- Job: close the windscreen opening of a model helicopter's canopy from outside.
- Datum: x forward from the main shaft, z up from the ground.
- Canopy skin, at x: half width / top z / z of widest line. 62: 37.5 / 138 / 90. 90: 33.5 / 128.5 / 82. 120: 28.5 / 114.5 / 74. 150: 22 / 97.5 / 67. 170: 15.5 / 83.5 / 63. Above the widest line each section is a superellipse of power 2.7 at the rear, falling to 2.3.
- The opening runs from about x = 75 to 160. Seen from the side, its lower edge passes near (75, 133.5), (116, 107), (147, 91) and (159, 88).
- The canopy has 1.4 mm holes on its centre line at x = 69.5 and 165.5, for 2 mm thread-cutting screws.
- It meets wind, sun and crashes, and should look like dark glass.
- 15,000 a year.

The window is a thin shell that must lie snugly on a doubly curved skin. I vacuum-form it from dark PETG over a cap of the canopy's own shape, then trim and drill it. A moulding tool for such a large thin piece would cost far more, and PETG takes a knock without splintering.

The wall is 0.7 mm, and the inside lies 0.05 mm off the skin.

The edge overlaps the opening by about 4 mm along the sides as seen from the side, which is 5 to 7 mm on the sloping skin, enough to hide the cut. At the front and rear it overlaps by 10 to 12 mm on the skin, because the screws go there. Their holes are 2.2 mm, so the screws pass freely and bite only in the canopy.

Two screws are enough. The shell wraps over the curved top and can't turn. Fast air can suck at such a curve, but even the full dynamic pressure at 20 m/s, 240 Pa on some 44 cm², pulls with only about 1 N.

The part in FreeCAD (millimetres):

```python
"""Window."""

import math
import FreeCAD as App
import Part
from FreeCAD import Vector

Z = Vector(0, 0, 1)
CLEAR = 2.2


def outline(points):
    """A face in the XZ plane through the corners (x, z) or (x, z, radius)."""
    arcs, ends = [], []
    for before, corner, after in zip([points[-1], *points], points, [*points[1:], points[0]]):
        here, radius = Vector(corner[0], 0, corner[1]), corner[2] if corner[2:] else 0
        back, on = ((Vector(p[0], 0, p[1]) - here).normalize() for p in (before, after))
        half = back.getAngle(on) / 2
        run = radius / math.tan(half)
        ends.append((here + back * run, here + on * run))
        if radius:
            middle = here + (back + on).normalize() * (radius * (1 / math.sin(half) - 1))
            arcs.append(Part.Arc(ends[-1][0], middle, ends[-1][1]).toShape())
        else:
            arcs.append(None)
    edges = []
    for arc, a, b in zip(arcs, ends, [*ends[1:], ends[0]]):
        if arc:
            edges.append(arc)
        edges.append(Part.makeLine(a[1], b[0]))
    return Part.Face(Part.Wire(edges))


def spline(points, start, end):
    """The cubic spline that passes the points at 0, 1, 2 and so on, with the given derivatives at its ends."""
    last = len(points) - 1
    poles = [points[0], points[0] + start / 3, *points[1:-1], points[-1] - end / 3, points[-1]]
    # each sweep brings the inner poles at least four times closer
    for _ in range(40):
        for i in range(1, last):
            a = 1 / 4 if i == 1 else 1 / 6
            c = 1 / 4 if i == last - 1 else 1 / 6
            poles[i + 1] = (points[i] - poles[i] * a - poles[i + 2] * c) / (1 - a - c)
    curve = Part.BSplineCurve()
    curve.buildFromPolesMultsKnots(poles, [4] + [1] * (last - 1) + [4], [float(k) for k in range(last + 1)], False, 3)
    return curve.toShape()


def section(x, half, bottom, top, above, below, widest):
    """The outline across x: two half superellipses that meet at the widest line. Their fullness is 2 for an ellipse, 6 for nearly a square."""
    edges = []
    for high, power in ((top - widest, above), (bottom - widest, below)):
        turns = [k * math.pi / 400 for k in range(401)]
        rise = [math.sin(t) ** (2 / power) if 0 < k < 400 else 0 for k, t in enumerate(turns)]
        fine = [Vector(x, half * math.copysign(abs(math.cos(t)) ** (2 / power), math.cos(t)), widest + high * r) for t, r in zip(turns, rise)]
        run = [0]
        for a, b in zip(fine, fine[1:]):
            run.append(run[-1] + (b - a).Length)
        points = [fine[0]]
        for k in range(1, 12):
            s = run[-1] * k / 12
            i = sum(r <= s for r in run) - 1
            points.append(fine[i] + (fine[i + 1] - fine[i]) * ((s - run[i]) / (run[i + 1] - run[i])))
        points.append(fine[-1])
        tangent = Z * math.copysign(run[-1] / 12, high)
        edges.append(spline(points, tangent, tangent * -1))
    return Part.Wire(edges)


def domed(row, depth):
    """The rows that close the last one with a dome."""
    x, half, bottom, top, above, below, widest = row
    return [(x - depth * (1 - math.sqrt(1 - f * f)), half * f, widest + (bottom - widest) * f, widest + (top - widest) * f, above, below, widest)
            for f in (1, 0.99, 0.97, 0.93, 0.87, 0.8, 0.7, 0.6, 0.5, 0.4, 0.3, 0.2, 0.12)]


def even(rows, count=20):
    """Rows at even steps, on curves that pass through the given ones and never overshoot them."""
    steps = [math.hypot(b[0] - a[0], max(abs(v - u) for u, v in zip(a[1:4], b[1:4]))) for a, b in zip(rows, rows[1:])]
    rates = [[(v - u) / h for u, v in zip(a, b)] for a, b, h in zip(rows, rows[1:], steps)]
    slopes = [rates[0], *([2 * p * q / (p + q) if p * q > 0 else 0 for p, q in zip(a, b)] for a, b in zip(rates, rates[1:])), rates[-1]]
    spaced = []
    for i in range(count):
        s, k = i * sum(steps) / (count - 1), 0
        while k < len(steps) - 1 and s > steps[k]:
            s, k = s - steps[k], k + 1
        t, h = s / steps[k], steps[k]
        spaced.append([(1 + 2 * t) * (1 - t) ** 2 * a + t * (1 - t) ** 2 * h * p + t * t * (3 - 2 * t) * b + t * t * (t - 1) * h * q for a, b, p, q in zip(rows[k], rows[k + 1], slopes[k], slopes[k + 1])])
    return spaced


def grown(rows, by):
    """The rows of a skin that lies further out by so much, square to its slope."""
    near = [(rows[max(k - 1, 0)], rows[min(k + 1, len(rows) - 1)]) for k in range(len(rows))]
    return [(row[0], *(row[i] + sign * by * math.hypot(1, (b[i] - a[i]) / (b[0] - a[0])) for i, sign in ((1, 1), (2, -1), (3, 1))), *row[4:]) for row, (a, b) in zip(rows, near)]


CANOPY_ROWS = [(-36, 34, 60, 146, 4.2, 4, 100), (0, 38.5, 52, 145, 4.1, 4, 100), (35, 39.5, 48, 143, 3.4, 4.5, 96), (62, 37.5, 47.5, 138, 2.7, 4.5, 90), (90, 33.5, 47.5, 128.5, 2.5, 4, 82),
               (120, 28.5, 48.5, 114.5, 2.4, 3.4, 74), (150, 22, 50.5, 97.5, 2.4, 2.8, 67), (170, 15.5, 52, 83.5, 2.3, 2.4, 63), (183, 9, 53.5, 71.5, 2.2, 2.2, 61), (190, 5, 55, 65.5, 2.1, 2.1, 60)]
WINDOW_WALL = 0.7
NOSE = 4
WINDOW_EDGE = [(63, 150), (66, 134, 8), (114, 103.5, 200), (146, 87, 50), (168, 82, 5), (178, 90)]


def canopy_body(grow=0.0):
    """The canopy's skin as a solid, or one grown from it. A negative grow, not used here, would start 1 mm further back."""
    rear, *rows, nose = grown(CANOPY_ROWS, grow)
    rows = [(rear[0] - (grow < 0), *rear[1:]), *rows, *domed((nose[0] + grow, *nose[1:]), NOSE + grow)]
    return Part.makeLoft([section(*row) for row in even(rows)], True, False, False, 8)


def on_canopy(canopy, start, toward):
    """The point of the canopy's skin that a ray meets first, and the skin's normal there."""
    inside = Part.makeLine(start, start + toward * 200).common(canopy)
    point = min((v.Point for v in inside.Vertexes), key=lambda p: (p - start).Length)
    face = min(canopy.Faces, key=lambda f: f.distToShape(Part.Vertex(point))[0])
    return point, face.normalAt(*face.Surface.parameter(point))


def window_screws():
    canopy = canopy_body()
    return [on_canopy(canopy, Vector(x, 0.01, 200), Vector(0, 0, -1)) for x in (69.5, 165.5)]


across = outline([*WINDOW_EDGE, (178, 150)]).translated(Vector(0, -50, 0)).extrude(Vector(0, 100, 0))
window = canopy_body(WINDOW_WALL + 0.05).common(across).cut(canopy_body(0.05))
for point, normal in window_screws():
    window = window.cut(Part.makeCylinder(CLEAR / 2, 4, point + normal * 2, normal * -1))

result = window
Part.show(result)
```
